Design the shelf for a kitchen cart that carries 600 x 400 mm containers, up to 2,225 N spread evenly; goods slide off over one long side and must be held on the other three, and everything gets washed daily. Taking the middle of its floor as datum, the four legs have flat faces toward the shelf at ±343.5 mm lengthwise, and flat side faces at ±226.5 mm across that run 29 mm outward from there; the legs stop 38 mm above the upper shelf's floor. Two ribs cross underneath at ±115 mm, reaching 32 mm below the floor's top, and should be hidden from the open side; with two shelves per cart, the yearly number is 4,000.

Daily washing points to stainless 304. At 2 mm thick, the floor between ribs sees a pressure of 2,225 / (686 x 457) = 0.0071 MPa; over the 230 mm span that bends it to about 70 MPa.

It is one laser-cut sheet with four folds. The open long edge turns down 38 mm, which covers the ribs and stiffens the edge. The other three rise 36 mm above the floor. The shelf is 686 mm long, so each end has 0.5 mm to its legs.

Both long edges run on past the ends as laps outside the legs, to spread the load into them. The lowered edge's laps are 28 mm long, with two spot welds each. The back laps are 25 mm, leaving 4.5 mm of leg face for a seam. Where the folds meet at the two back corners, an outside groove, open by 0.2 mm on the inside, takes the TIG filler.

The part in CadQuery (millimetres):

```python
"""Shelf. Origin: middle of the floor, on its top face."""

import math

import cadquery as cq

SHELF_L, SHELF_W, SHELF_T = 686, 457, 2
SHELF_R = 2  # inside radius of the folds
EDGE_H = 38  # raised and lowered edges, outside
LAP = 28  # the lowered edge laps the near legs
BACK_LAP = 25  # the back wall laps the far legs, and leaves them a land for the weld
SEAM, GROOVE_TAPER = 0.2, 12  # the mitred back corners are TIG welded shut; a groove outside takes the filler
SPOT_D, SPOT_DEPTH, SPOT_PITCH = 6, 0.2, 14  # dents that the spot welder leaves in the laps
SIDE_Y = SHELF_W / 2 - SHELF_T  # side faces of the legs
FOLD_R = SHELF_R + SHELF_T  # outside
FLOOR_X, FLOOR_Y = SHELF_L / 2 - FOLD_R, SHELF_W / 2 - FOLD_R  # the floor is flat between the folds
SPOT_X, SPOT_Z = (SHELF_L + LAP) / 2, -EDGE_H / 2


def tray_block(radius):
    """What the floor and the three raised edges enclose, out to that radius of their folds."""
    return (
        cq.Workplane("XY", origin=(0, -FLOOR_Y, SHELF_R - radius))
        .box(2 * (FLOOR_X + radius), 2 * FLOOR_Y + radius, EDGE_H - FOLD_R + radius, centered=(True, False, False))
        .faces("<Z")
        .edges("not <Y")
        .fillet(radius)
    )


shelf = tray_block(FOLD_R).cut(tray_block(SHELF_R))

# weld grooves, where the folds meet
groove_w = 2 * (SHELF_T + SEAM)
groove_end_w = groove_w + 2 * FOLD_R * math.tan(math.radians(GROOVE_TAPER))
groove = (
    cq.Workplane("XY", origin=(SHELF_L / 2, SHELF_W / 2, SHELF_R))
    .rect(groove_w, groove_w)
    .workplane(offset=-FOLD_R)
    .rect(groove_end_w, groove_end_w)
    .loft()
)
shelf = shelf.cut(groove).cut(groove.mirror("YZ"))

lowered_edge = (
    cq.Workplane("YZ")
    .moveTo(-SHELF_W / 2, -EDGE_H)
    .lineTo(-SHELF_W / 2, -FOLD_R)
    .tangentArcPoint((FOLD_R, FOLD_R))
    .lineTo(0, 0)
    .lineTo(0, -SHELF_T)
    .lineTo(-FLOOR_Y, -SHELF_T)
    .tangentArcPoint((-SHELF_R, -SHELF_R))
    .lineTo(-SIDE_Y, -EDGE_H)
    .close()
    .extrude(FLOOR_X, both=True)
)
# laps of the lowered edge
edge_laps = cq.Workplane("XY", origin=(0, -SHELF_W / 2, -EDGE_H)).box(
    SHELF_L + 2 * LAP, SHELF_T, EDGE_H - FOLD_R, centered=(True, False, False)
)
# laps of the back wall
back_laps = cq.Workplane("XY", origin=(0, SIDE_Y, SHELF_R)).box(
    SHELF_L + 2 * BACK_LAP, SHELF_T, EDGE_H - FOLD_R, centered=(True, False, False)
)
shelf = shelf.union(lowered_edge).union(edge_laps).union(back_laps)

spots = (
    cq.Workplane("XZ", origin=(0, -SHELF_W / 2, SPOT_Z))
    .rarray(2 * SPOT_X, SPOT_PITCH, 2, 2)
    .circle(SPOT_D / 2)
    .extrude(-SPOT_DEPTH)
)
result = shelf.cut(spots)
```
